Two free-swinging blades must be joined to a drone's rotor shaft, 400,000 times a year. With z in mm from the pod's rim, the shaft's knurl is 1.9 over its crests and runs from z 13.3 to 16.8; the hub is pressed on from above. The pod's top is at z 14.5, with a well 6.8 across and down to z 13.0 around the shaft. The blades have roots 1.6 thick and 6.6 across with 2.8 holes, pivot 7 from the axis on opposite sides, and lie centred at z 19.5. A cap with 2.75 holes over the pivots rests at z 20.4, held by one central 1.4 × 4 screw. At 7,700 rpm each blade pulls outward with about 9 N, and the drive gives 5.4 mN·m.

The blades need pivots that a user can open with one screw, so the hub carries two moulded posts of 2.6 mm and the cap closes over them. Even without the cap's support, a post sees only 9 N × 0.9 mm / 1.73 mm³ = 5 MPa, which ABS carries easily.

The posts stand on a 1 mm plate: an 11 mm disc with a lobe under each blade root. A central boss rises to z 20.4, so the screw clamps the cap on the boss and leaves the blades 0.1 mm free above and below.

Below the plate a 5.8 mm neck reaches into the pod's well, which keeps the rotor low and covers the knurl's full 3.5 mm, of which about 2.9 mm grips between the bore's lead-in and the shaft's bevelled tip. The neck flares under the plate to stiffen it. Its 1.8 mm bore is tight enough for the knurl to cut in. The mould parts under the plate and draws straight.

CAD program (FreeCAD, mm):

```python
"""Hub."""

import math
import FreeCAD as App
import Part
from FreeCAD import Vector

PLATE = 1
DRAFT = 0.8
PLAY = 0.1
FINE_PILOT = 1.1
SHAFT_TOP = 16.8
HUB_KNURL_D = 1.9
KNURL_BITE = 0.1
HUB_NECK_D = 5.8
HUB_LOW = 13.3
HUB_PLATE = 17.6
HUB_D = 11
LOBE_D = 6.6
HUB_BOSS_D = 6
BLADE_PIVOT = 7
BLADE_POST_D = 2.6
BLADE_ROOT = 1.6
BLADE_Z = HUB_PLATE + PLATE + PLAY + BLADE_ROOT / 2
CAP_Z = BLADE_Z + BLADE_ROOT / 2 + PLAY
CAP_SEAT = CAP_Z + PLATE


def lean(height, draft=DRAFT):
    return abs(height) * math.tan(math.radians(draft))


def turned(profile, at=(0, 0)):
    """A stack of cylinders and cones through the points (radius, z), about an upright axis."""
    parts = []
    for (r0, z0), (r1, z1) in zip(profile, profile[1:]):
        base = Vector(*at, z0)
        axis = Vector(0, 0, math.copysign(1, z1 - z0))
        if abs(r0 - r1) < 1e-7:
            parts.append(Part.makeCylinder(r0, abs(z1 - z0), base, axis))
        else:
            parts.append(Part.makeCone(r0, r1, abs(z1 - z0), base, axis))
    return parts[0].multiFuse(parts[1:]) if len(parts) > 1 else parts[0]


def post(at, d, z0, z1, draft=DRAFT):
    """A round boss: d at z0, narrowing toward z1."""
    return turned([(d / 2, z0), (d / 2 - lean(z1 - z0, draft), z1)], at)


def bore(at, d, z0, z1, lead, draft=0.0):
    """A hole from its mouth at z0, with a lead-in."""
    mouth = [(d / 2 + lead, z0), (d / 2, z0 + math.copysign(lead, z1 - z0))]
    return turned([*mouth, (d / 2 - lean(z1 - z0, draft), z1)], at)


def pilot(at, d, z0, z1):
    """The cored hole for a tapping screw."""
    return bore(at, d + 0.04, z0, z1, 0.2, 0.6)


def hub_plate(z):
    """A disc with a lobe on each side, the corners between them rounded."""
    disc = HUB_D / 2
    lobe = LOBE_D / 2
    fillet = 4
    # centre of the fillet that touches the disc and the side of the lobe
    cy = lobe + fillet
    cx = math.sqrt((disc + fillet) ** 2 - cy ** 2)
    tx = cx * disc / (disc + fillet)
    ty = cy * disc / (disc + fillet)
    middle = (math.atan2(cy, cx) + 2.5 * math.pi) / 2
    mx = cx + fillet * math.cos(middle)
    my = cy + fillet * math.sin(middle)

    edges = []
    # anticlockwise, one half turn at a time
    for s in (1, -1):
        def p(x, y):
            return Vector(s * x, s * y, z)

        edges += [
            Part.Arc(p(BLADE_PIVOT, -lobe), p(BLADE_PIVOT + lobe, 0), p(BLADE_PIVOT, lobe)).toShape(),
            Part.LineSegment(p(BLADE_PIVOT, lobe), p(cx, lobe)).toShape(),
            Part.Arc(p(cx, lobe), p(mx, my), p(tx, ty)).toShape(),
            Part.Arc(p(tx, ty), p(0, disc), p(-tx, ty)).toShape(),
            Part.Arc(p(-tx, ty), p(-mx, my), p(-cx, lobe)).toShape(),
            Part.LineSegment(p(-cx, lobe), p(-BLADE_PIVOT, lobe)).toShape(),
        ]
    return Part.Face(Part.Wire(edges)).extrude(Vector(0, 0, PLATE))


neck = HUB_NECK_D / 2
hub = hub_plate(HUB_PLATE)
hub = hub.fuse(turned([(neck - 0.05, HUB_LOW), (neck, HUB_PLATE - 1.5), (neck + 1.3, HUB_PLATE)]))
hub = hub.fuse(post((0, 0), HUB_BOSS_D - 1.4, HUB_PLATE, CAP_Z))
for x in (BLADE_PIVOT, -BLADE_PIVOT):
    r = BLADE_POST_D / 2
    hub = hub.fuse(turned([(r, HUB_PLATE), (r, CAP_SEAT - 0.3), (r - 0.3, CAP_SEAT)], (x, 0)))
hub = hub.removeSplitter()
hub = hub.cut(bore((0, 0), HUB_KNURL_D - KNURL_BITE, HUB_LOW, SHAFT_TOP, 0.3))
hub = hub.cut(pilot((0, 0), FINE_PILOT, CAP_Z, SHAFT_TOP))

result = hub.removeSplitter()
Part.show(result)
```
